- This is the moving handle of an eyelash curler: a finger pushes one end, and the other end drives a link.
- Positions are from the rivet axis with the tool shut: x forward, z up.
- Rivet: 1.9 mm shank. The frame's two cheeks stand 2.46 mm apart and reach about 4.8 mm from the axis.
- Link: a folded 2.2 mm round wire, 3.2 mm wide inside the fold, turning at x −9.7, z 7.1. The wire is threaded through this part up to its fold, whose bends have a 2.6 mm centre-line radius.
- Finger ring: a teardrop, neck up, groove 2.4 mm wide with a 17.5 × 25.5 mm floor, centred at x 32, z −41, its lower end swung 17° forward.
- Swing: 40° to open, 3° past shut.
- Load: a 10 N pinch passing 44 mm from the rivet, and about 40 N at the link.
- Damp air and skin oil; 500,000 a year.

The link's place fixes a 12 mm crank, and the ring's place fixes the other end. A straight bar through the rivet would miss the ring, so the shank has one knee of 37°, 14.5 mm from the axis.

I bend it from 2.5 mm S355 wire, doubled so that the fold forms the finger loop. The two strands see at most 10 × 44 / (2 × 1.53) = 144 MPa, against a yield of 355 MPa.

Round strands side by side are 5.1 mm thick and fit neither the cheeks nor the link's fold. Each strand is therefore coined to 1.2 mm in two places, at the pivot and at the tip, which makes 2.42 mm together. A short round length between the flats keeps the crank stiff sideways, where a flat is weak.

The pivot holes are 2.0 mm. The tip holes are 2.9 mm, larger than the link's wire needs to turn, because its bends must pass through. Both strands are pierced in one stroke so that their holes line up. The tip has a rounded nose, and nickel covers the whole.

CAD program (CadQuery, mm):

```python
"""Lever, from the rivet axis, with its crank upright along z. In the shut tool the crank leans 54° back, toward -x."""

from math import radians, sin, tan
import cadquery as cq

WIRE, STRAND_Y = 2.5, 1.3
FLAT_T, FLAT_W, FLAT_END_W, FLAT_EDGE_R = 1.2, 4.4, 3.8, 0.4
COAT = 0.01  # nickel; it fills the room between the pivot's four layers
LOOP_W, LOOP_L, LOOP_SLOPE = 19.8, 29.6, 23
NECK_R, LOOP_RADII = 6, (13, 11.5, 8)
JOG, JOG_R = 6, 10  # both strands step into the loop's plane
PIVOT_FLAT = 8.8
CRANK = 12
TIP_FLAT_FROM, TIP_FLAT, NOSE_R, RUN_OUT = 8.7, 6.2, 1.5, 1
LINK_HOLE = 2.9  # lets the link's bends through
KNEE, KNEE_ANGLE, KNEE_R, LEVER_SHANK = 14.5, 37, 5, 21.2
PIVOT_HOLE = 2
LEAF_Y = COAT  # inner face of the lever's flats
LEVER_LOOP = (
    cq.Location((0, 0, -KNEE))
    * cq.Location((0, 0, 0), (0, 1, 0), KNEE_ANGLE)
    * cq.Location((0, 0, -LEVER_SHANK))
)


def at(place, x=0, y=0, z=0):
    return cq.Vector(*(place * cq.Location((x, y, z))).toTuple()[0])


def rear(point):
    return cq.Vector(point.x, -point.y, point.z)


def bent_wire(points, radii, d=WIRE):
    """Round wire through the corner points, bent at each to its radius."""
    edges, start = [], points[0]
    for before, corner, after, radius in zip(points, points[1:], points[2:], radii):
        u, v = (before - corner).normalized(), (after - corner).normalized()
        half = u.getAngle(v) / 2
        first, last = (corner + way * (radius / tan(half)) for way in (u, v))
        middle = corner + (u + v).normalized() * (radius / sin(half) - radius)
        edges += [cq.Edge.makeLine(start, first), cq.Edge.makeThreePointArc(first, middle, last)]
        start = last
    edges.append(cq.Edge.makeLine(start, points[-1]))
    path = cq.Wire.assembleEdges(edges)
    return cq.Workplane(cq.Plane(points[0], normal=points[1] - points[0])).circle(d / 2).sweep(path)


def teardrop():
    """Corners (x, z) of a finger loop, starting at its neck."""
    return [(0, 0), (LOOP_W, -LOOP_W * tan(radians(LOOP_SLOPE))), (LOOP_W, -LOOP_L), (0, -LOOP_L)]


def handle_path(place, front, front_radii):
    """A doubled wire: along the front strand's corners, round the loop, and back along the rear strand."""
    loop = [(0, -STRAND_Y, 0), (JOG, 0, -JOG * tan(radians(LOOP_SLOPE)))]
    loop += [(x, 0, z) for x, z in teardrop()[1:]] + [(0, 0, -JOG), (0, STRAND_Y, 0)]
    points = [*front, *(at(place, *point) for point in loop), *map(rear, front[::-1])]
    return points, [*front_radii, NECK_R, JOG_R, *LOOP_RADII, JOG_R, JOG_R, *front_radii[::-1]]


def lever_path(end_z):
    return handle_path(LEVER_LOOP, [cq.Vector(0, -STRAND_Y, z) for z in (end_z, -KNEE)], [KNEE_R])


def coined_flat(y, z, length, *rounds):
    """A flat of the front strand, from z upward. It runs out into round wire at the heights given, or ends in a nose."""
    flat = (
        cq.Workplane("XZ", origin=(0, -y, 0))
        .moveTo(-FLAT_END_W / 2, z)
        .lineTo(FLAT_END_W / 2, z)
        .threePointArc((FLAT_W / 2, z + length / 2), (FLAT_END_W / 2, z + length))
        .lineTo(-FLAT_END_W / 2, z + length)
        .threePointArc((-FLAT_W / 2, z + length / 2), (-FLAT_END_W / 2, z))
        .close()
        .extrude(FLAT_T)
    )
    if len(rounds) == 1:
        flat = flat.edges("|Y").edges(">Z").fillet(NOSE_R)
    # the square ends stay sharp; a nose is rounded along with the sides it is tangent to
    flat = flat.faces("|Y").edges("not |X").fillet(FLAT_EDGE_R)
    part = flat
    for end, height in zip(("<Z", ">Z"), rounds):
        circle = cq.Wire.makeCircle(WIRE / 2, cq.Vector(0, -STRAND_Y, height), cq.Vector(0, 0, 1))
        run_out = cq.Solid.makeLoft([flat.faces(end).val().outerWire(), circle])
        part = part.union(cq.Workplane(obj=run_out))
    return part


round_z = PIVOT_FLAT / 2 + RUN_OUT
foot, crank_from, crank_to = -round_z, round_z, TIP_FLAT_FROM - RUN_OUT
shank = cq.Workplane("XY", origin=(0, -STRAND_Y, crank_from)).circle(WIRE / 2).extrude(crank_to - crank_from)
holes = (
    cq.Workplane("XZ")
    .circle(PIVOT_HOLE / 2)
    .moveTo(0, CRANK)
    .circle(LINK_HOLE / 2)
    .extrude(2 * FLAT_T)
)
crank = (
    coined_flat(LEAF_Y, -PIVOT_FLAT / 2, PIVOT_FLAT, foot, crank_from)
    .union(shank)
    .union(coined_flat(LEAF_Y, TIP_FLAT_FROM, TIP_FLAT, crank_to))
    .cut(holes)
)
lever = bent_wire(*lever_path(-round_z)).union(crank).union(crank.mirror("XZ"))

result = lever
```
